Lines the hollow centre of a joint drive, so that leads can pass through it. Depths count inward from the drive's output face.

- Passes through the output flange and is bonded into the gear carrier behind it: bore 18.05 mm in both, from the face to 18.5 deep. It turns with them.
- A rubber seal for an 18 mm shaft runs on it at 19 to 22 deep, at up to 2,400 rpm.
- The rotor shaft, bore 19 mm, spins round it from 22 to 59 deep and must not touch.
- An encoder disc, bore 18.05 mm, is bonded on with its rear face 61 deep.
- A fixed circuit board starts at 63 deep.
- A nylon lining of 0.5 mm goes inside. The leads then need 15 mm clear.
- Grease on the outside, dry inside.
- 800 a year.

The seal and the two bonded seats call for 18 mm outside, and the rotor shaft leaves only 0.5 mm around that. So all the room for the leads has to come from a thin wall. With 0.5 mm the bore is 17 mm, or 16 mm once lined.

Hard-drawn 304 tube needs no turning, but it must be drawn 18.2 mm outside and 17 mm inside, and its outside ground to 18 mm +0/−0.04, Ra 0.2 to 0.8 µm. Tube drawn to 18 mm can be 0.1 mm over size, too big for the 18.05 mm bores, or as much under, with nothing left to grind, and its lengthwise draw marks would let grease past the lip. The lip rubs at π × 18 mm × 40 rev/s = 2.3 m/s, which would wear a groove in bare aluminium, and in time in soft 304 of about 180 HV. Hard-drawn to at least 300 HV, stainless needs no coating that could wear through.

The tube is sawn 61 mm long. It starts level with the output face and ends with the encoder disc, 2 mm short of the fixed board. Both mouths are countersunk 0.3 mm, so that the lining slides in without being shaved.

Once bonded into the gear carrier, the tube goes into the drive with it, rear end first, through the seal. A square outer edge, 18 mm across, would cut the lip, which is narrower. The wall is too thin for a full lead-in: beside the countersink, only 0.2 mm of it is left. So the edge is just bevelled 0.1 mm, which clears the saw's burr, and a tapered plug covers it until the tube is through: a 16.9 mm spigot in the mouth, with a rubber ring round it so that it can't drop out, and a cone that rises from 16 to 18.1 mm. The plug goes in after the tube is bonded into the carrier, whose 18.05 mm bore it would not pass, and comes out at the rear before the encoder disc goes on.

CAD program (OpenSCAD, mm):

```openscad
// Medium cable tube.

$fn = 96;

BEARING_TOP = -3;
TUBE_WALL = 0.5;
DISC_GAP = 2;  // counts from the board, out of which the sockets' uncut tails stand 2

bearing = [50, 80, 13];
gear_length = 17;
tube = 18;
coils = 24;

// The heights of the stack
gear_top = BEARING_TOP - bearing[2];
gear_end = gear_top - gear_length;
shield_end = gear_end - 2;
coil_top = shield_end - 1.5;
coil_end = coil_top - coils;
back = coil_end - 2.5;

TUBE_MOUTH = 0.3;
TUBE_EDGE = 0.1;  // on the rear end's outside, which goes in through the seal under a tapered plug

// Hard-drawn 304 of at least 300 HV, its outside ground to 18 +0/-0.04, Ra 0.2 to 0.8 µm
bore = tube - 2 * TUBE_WALL;
low = back + DISC_GAP;

rotate_extrude()
    polygon([
        [bore / 2 + TUBE_MOUTH, low],
        [tube / 2 - TUBE_EDGE, low],
        [tube / 2, low + TUBE_EDGE],
        [tube / 2, 0],
        [bore / 2 + TUBE_MOUTH, 0],
        [bore / 2, -TUBE_MOUTH],
        [bore / 2, low + TUBE_MOUTH]
    ]);
```
